Oil has to get from a store of felt rings onto a spinning cone, which throws it up into a ball bearing. Please design the piece that carries it across.

Everything is centred on the shaft's axis. The felt rings are 31 mm outside and 13 mm inside, in a cup of 31 mm bore; this piece lies between two of them, with 1 mm of height. At that level the cone is 6.1 mm across, and it turns at 90,000 rpm. Contact must be light but certain, and must last 25,000 hours in a vacuum of up to 18 mbar. The cone's tip is pushed in from above when the store is fitted from below, so the piece has to give way. The pump takes one, so 4,000 a year.

Felt draws oil by itself, gives way at assembly and wears softly against metal, so the wick is cut from 1 mm felt sheet.

A ring of 31 x 13 mm lies between the store's rings and takes up oil over its whole face. Three fingers, 3 mm wide, reach inward to a radius of 2.65 mm. The cone's radius there is about 3.05, so each tip is bent or pressed by 0.4 mm and still touches after some wear.

The cone's surface passes at π × 0.0061 × 1,500 = 29 m/s. A full collar of felt would rub all round; three tips keep drag and heat down, and their even spacing balances the push on the shaft.

A steel-rule die cuts ring and fingers in one stroke. The 3 mm width keeps the fingers from tearing in the die.

The model, in CadQuery:

```python
"""Wick."""

import cadquery as cq

FEED_TIP_D = 6
CUP_ID = 31
FELT_ID = 13
WICK_T = 1
WICK_W = 3
WICK_BITE = 0.35

ring = cq.Workplane("XY").circle(CUP_ID / 2).circle(FELT_ID / 2).extrude(WICK_T)

# tips that press on the cone of the feed nut
tips = (
    cq.Workplane("XY")
    .polarArray(FEED_TIP_D / 2 - WICK_BITE + FELT_ID / 4, 0, 360, 3)
    .rect(FELT_ID / 2, WICK_W)
    .extrude(WICK_T)
)

result = ring.union(tips)
```
